- A stub pin on a robot's link arm. The balancer's rod end swings on it and pulls the arm back.
- Link arm: bore 40 mm, 36 deep, with an M16 thread 29 deep in its floor.
- On the pin, counted from the arm's face: a 5 mm spacer ring, then the inner ring of a spherical bearing, bore 40, 28 wide, 45 across at its ends. Both must be held tight against the arm.
- The bearing's housing is open to 62 mm on the outer side and tilts slightly.
- Load: 30 kN across the pin at the bearing's middle, 19 mm from the arm's face, swinging with each move.
- Fitted and removed from the outer side. 300 a year.

The pin is a cantilever, so I check it at the arm's face: 30 kN × 19 mm is 570 N m. With a 17.5 mm hole down its middle, a 40 mm pin has a section modulus of about 6,050 mm³, which gives 94 MPa. Tempered 42CrMo4 carries that under changing load with plenty in hand.

The hole is for one M16 screw that runs through to the thread in the arm. Its head presses on the pin's own head, 46 mm across and 8 thick, and that clamps ring and spacer against the arm. The head covers the ring's 45 mm end and stays 8 mm clear of the housing's 62 mm opening all round.

The shank is 67 mm long: 33 for spacer and ring, 34 in the bore. It stops 2 mm short of the floor, so the clamping force goes through the ring and not into the bottom of the hole. It is turned, and the shank is ground to 39.98 mm for a close slip fit.

The part in build123d (millimetres):

```python
"""Crank pin."""

from typing import NamedTuple
from build123d import *

class Turned(NamedTuple):
    """Steps (diameter, length) along z from start, outside and inside."""
    outside: list
    inside: list = []
    start: float = 0
    edge: float = 0.6


CRANK_PIN = Turned([(40 - 0.02, 67), (46, 8)], [(17.5, 75)], start=-34, edge=1)


def outline(corners):
    """A closed outline through corners (x, y) or (x, y, radius)."""
    area = sum(a[0] * b[1] - a[1] * b[0] for a, b in zip(corners, corners[1:] + corners[:1]))
    with BuildSketch() as sketch:
        with BuildLine():
            Polyline(*[c[:2] for c in corners[::1 if area > 0 else -1]], close=True)
        make_face()
        for x, y, *radius in corners:
            if radius:
                fillet(sketch.vertices().sort_by_distance((x, y, 0))[0], radius[0])
    return sketch.face()


def spun(section, on=Plane.XY):
    """A section (radius, height) revolved about the normal of a plane."""
    with BuildPart() as part:
        revolve(Plane.XZ * outline(section), Axis.Z)
    return on * part.part


def contour(steps, start, edge, inward, open_end=True):
    """Points (radius, z) along turned steps, with a chamfer on each outside corner. inward: -1 for the outside, 1 for a bore."""
    points, z = [], start
    for k, (d, length) in enumerate(steps):
        ends = []
        for other in (k - 1, k + 1):
            drop = (steps[other][0] - d) / 2 * inward if 0 <= other < len(steps) else 2 * edge * (open_end or other < 0)
            ends.append(max(min(edge, drop / 2, length / 3), 0))
        points += [(d / 2 + inward * ends[0], z)] * bool(ends[0]) + [(d / 2, z + ends[0]), (d / 2, z + length - ends[1])] + [(d / 2 + inward * ends[1], z + length)] * bool(ends[1])
        z += length
    return points


shape = CRANK_PIN

length, bored = (sum(step[1] for step in steps) for steps in (shape.outside, shape.inside))
inside = contour(shape.inside, shape.start, shape.edge, 1, bored == length)
axis = [] if bored == length else [(0, shape.start + length), (0, shape.start + bored)]

result = spun(contour(shape.outside, shape.start, shape.edge, -1) + axis + inside[::-1])
```
